A camera mast stands on the 3 mm aluminium top (yield 190 MPa) of a folded bridge. This part lies under that sheet and takes the mast's load out to the bridge's legs.

Datum: centre of the mast's screw pattern, on the sheet's underside; x forward, y left.

- Four M6 mast screws at x ±54, y ±27, reaching 9 mm below the sheet.
- The mast's foot, an 8 mm plate on top of the sheet, covers x −66 to 63, y ±35.
- Four M5 studs at x −62 and 40, y ±82, reaching 5 mm below it; they hold posts.
- Cable grommet at x −40, y 0, with a 25 mm flange under the sheet.
- Legs' inner faces at y ±97; the bend begins at y ±93.
- Openings in the sheet begin at x −99 and 98. Cables cross 12 mm below the sheet.
- Load: 81 N m fore and aft, from a hand on the camera head.
- Dry; 150 a year.

81 N m over screws 108 mm apart is 375 N on each. That force must travel about 70 mm sideways to a leg. The 3 mm sheet alone, some 70 mm of it per screw row, would see about 220 MPa beyond the mast foot and yield.

A flat 10 mm plate of 6061-T6 solves it. At its weakest, beside the grommet hole, 43 × 10 mm carry 26 N m: 37 MPa. Ten millimetres also hold the whole 9 mm of M6 thread, so no nuts are needed underneath.

The plate is 184 mm wide and ends 1 mm short of each bend, as near the legs as it can lie flat. The 27 mm hole clears the grommet's flange. Outline and grommet hole are laser-cut. The eight screw holes, drawn at thread size, are too small to laser-cut cleanly through 10 mm: they are drilled, 5 mm for M6 and 4.2 mm for M5, and tapped.

The part in build123d (millimetres):

```python
"""Mast saddle. Its top face, z = 10, lies against the sheet; the brief's datum is at (22, 0, 10)."""

from build123d import *

SIDES = (1, -1)  # left, right


def grid_of(across, along, x=0, y=0):
    return [(x + i * across / 2, y + j * along / 2) for i in SIDES for j in SIDES]


def mirrored(half):
    """A plan outline from its left half."""
    return [*half, *[(x, -y) for x, y in half[::-1]]]


SADDLE_POSTS = [(x, s * 82) for x in (-40, 62) for s in SIDES]
SADDLE, SADDLE_T = (-52, 88, 92), 10  # carries the mast out to the legs of the bridge
MAST_BOLTS, MAST_LEAD, MAST_GROMMET = grid_of(108, 54, 22), (-18, 0), (20, 15, 25)


def rounded_outline(points, radii):
    with BuildSketch() as outline:
        Polygon(*points, align=None)
        for point, radius in zip(points, radii if isinstance(radii, (list, tuple)) else [radii] * len(points)):
            if radius:
                fillet(outline.vertices().sort_by_distance((*point, 0))[0], radius)
    return outline.sketch


SADDLE_TAPS, GROMMET_ROOM = [*[(6, p) for p in MAST_BOLTS], *[(5, p) for p in SADDLE_POSTS]], (MAST_GROMMET[2] + 2, MAST_LEAD)
sizes = SADDLE
thickness = SADDLE_T
holes = [GROMMET_ROOM, *SADDLE_TAPS]

x0, x1, y = sizes
with BuildPart() as plate:
    with BuildSketch():
        add(rounded_outline(mirrored([(x1, y), (x0, y)]), 7))
        for d, p in holes:
            with Locations(p):
                Circle(d / 2, mode=Mode.SUBTRACT)
    extrude(amount=thickness)

result = plate.part
```
